- Lets the user wind a lantern's wick up and down from outside, by finger and thumb.
- Datum: burner axis, lantern seat z = 0. The turning axis runs along y at x = 4.4, z = 4.8.
- Bearings: 2.95 mm notches in 0.35 mm sheet at y = ±10.4.
- Two wheels, 0.6 mm thick, at y = ±3, pushed on from the +y end. Each has a 2.9 mm bore with two opposite notches, 0.8 mm wide and 4 mm across. They must neither turn nor slide on it.
- Wick tube: its wall is 2.95 mm from the turning axis.
- Outer shell: 3.4 mm wide slot at y = -22.
- Grip: between y = -50 and -65, from z = -6 to 16.
- Loads: 0.12 N m from a stuck wick; at the grip, a 9 N knock downward or 6 N sideways.
- Outdoors, handled with oily fingers.
- 200,000 a year.

The knock sizes this part: 9 N at y = -57.5 acts 47 mm outside the near bearing. In 2.8 mm wire that gives 196 MPa, below the 300 MPa or so at which drawn C10C yields. A 2 mm wire would see 540 MPa.

- Shaft and grip are one wire, so no joint carries the torque between them. The end turns outward and curls into a 17 mm ring centred on the shaft. The tightest inside radius is 1.4 mm, half the wire's diameter.
- Two keys, 4 mm across and 0.8 mm thick, are pinched out of the wire's flanks to fill the wheels' notches. The section keeps its area, so the metal only moves sideways.
- Beside each wheel the keys are struck out to 4.7 mm, wider than the notches, which locks the wheels lengthwise. That still clears the tube by 0.6 mm.
- The chamfer on the +y end helps the wire find the bores. Nickel plating protects the ring where it is handled.

CAD program (FreeCAD, mm):

```python
"""Raiser. The turning axis is the y axis here: x = 0, z = 0 is the brief's x = 4.4, z = 4.8, and y is the same."""

from math import asin, cos, degrees, radians, sin, sqrt
import FreeCAD as App
import Part
from FreeCAD import Vector

WIRE_D, BEND_R = 2.8, 2.8
RING_Y, RING_R, RING_ARC, RING_END = -57.5, 7.1, 284, 2.5  # the ring stands across the shaft and ends in a short straight
AXLE_END = 12.5  # past the far bearing
CURL = 90 + degrees(asin(BEND_R / (RING_R - BEND_R)))  # from the spoke into the ring
SPOKE = sqrt((RING_R - BEND_R) ** 2 - BEND_R**2) - BEND_R
TIP_CHAMFER = 0.3
KEY_SPAN, KEY_T, KEY_CORE = 4, 0.8, 1.7  # two keys, pinched out of the wire's flanks; the section keeps its area
STAKE_SPAN, STAKE_T, STAKE_L = 4.7, 0.6, 1.2  # the keys are struck thinner and wider on both sides of each wheel
WHEEL_T = 0.6
WHEEL_Y = 3
staked = True


def polar(radius, angle, center=(0, 0)):
    return (center[0] + radius * cos(radians(angle)), center[1] + radius * sin(radians(angle)))


def ring_point(point):
    return Vector(point[0], RING_Y, point[1])


def slot(span, thickness, length, y):
    r = thickness / 2
    a = span / 2 - r
    edges = [
        Part.LineSegment(Vector(-a, y, -r), Vector(a, y, -r)).toShape(),
        Part.Arc(Vector(a, y, -r), Vector(a + r, y, 0), Vector(a, y, r)).toShape(),
        Part.LineSegment(Vector(a, y, r), Vector(-a, y, r)).toShape(),
        Part.Arc(Vector(-a, y, r), Vector(-a - r, y, 0), Vector(-a, y, -r)).toShape(),
    ]
    return Part.Face(Part.Wire(edges)).extrude(Vector(0, length, 0))


keys = [(0, 2 * WHEEL_Y + WHEEL_T, KEY_SPAN, KEY_T)]  # middle, length, span, thickness
stakes = [(y + side * (WHEEL_T + STAKE_L) / 2, STAKE_L, STAKE_SPAN, STAKE_T) for y in (WHEEL_Y, -WHEEL_Y) for side in (1, -1)]

bend_start = Vector(0, RING_Y + BEND_R, 0)
bend_middle = Vector(*polar(BEND_R, 225, (BEND_R, RING_Y + BEND_R)), 0)
bend_end = ring_point((BEND_R, 0))
path = [
    Part.LineSegment(Vector(0, AXLE_END, 0), bend_start).toShape(),
    Part.Arc(bend_start, bend_middle, bend_end).toShape(),
]

hoop_start = 90 - CURL
hoop_end = hoop_start - RING_ARC
spoke_end = ring_point((BEND_R + SPOKE, 0))
curl_middle = ring_point(polar(BEND_R, 90 - CURL / 2, (BEND_R + SPOKE, -BEND_R)))
curl_end = ring_point(polar(RING_R, hoop_start))
hoop_middle = ring_point(polar(RING_R, hoop_start - RING_ARC / 2))
hoop_tip = ring_point(polar(RING_R, hoop_end))
wire_tip = ring_point(polar(RING_END, hoop_end - 90, polar(RING_R, hoop_end)))
ring = [
    Part.LineSegment(bend_end, spoke_end).toShape(),
    Part.Arc(spoke_end, curl_middle, curl_end).toShape(),
    Part.Arc(curl_end, hoop_middle, hoop_tip).toShape(),
    Part.LineSegment(hoop_tip, wire_tip).toShape(),
]
wire_path = Part.Wire(path + ring)

profile = Part.Wire([Part.makeCircle(WIRE_D / 2, Vector(0, AXLE_END, 0), Vector(0, 1, 0))])
raiser = wire_path.makePipeShell([profile], True, False)
tips = [edge for face in raiser.Faces if isinstance(face.Surface, Part.Plane) for edge in face.Edges]
raiser = raiser.makeChamfer(TIP_CHAMFER, tips)

for y, length, span, thickness in keys + stakes if staked else ():
    start = y - length / 2
    core = Part.makeBox(KEY_CORE, length, STAKE_SPAN, Vector(-KEY_CORE / 2, start, -STAKE_SPAN / 2))
    flanks = Part.makeCylinder(STAKE_SPAN, length, Vector(0, start, 0), Vector(0, 1, 0)).cut(core)
    key = slot(span, thickness, length, start)
    raiser = raiser.cut(flanks).fuse(key).removeSplitter()

result = raiser
Part.show(result)
```
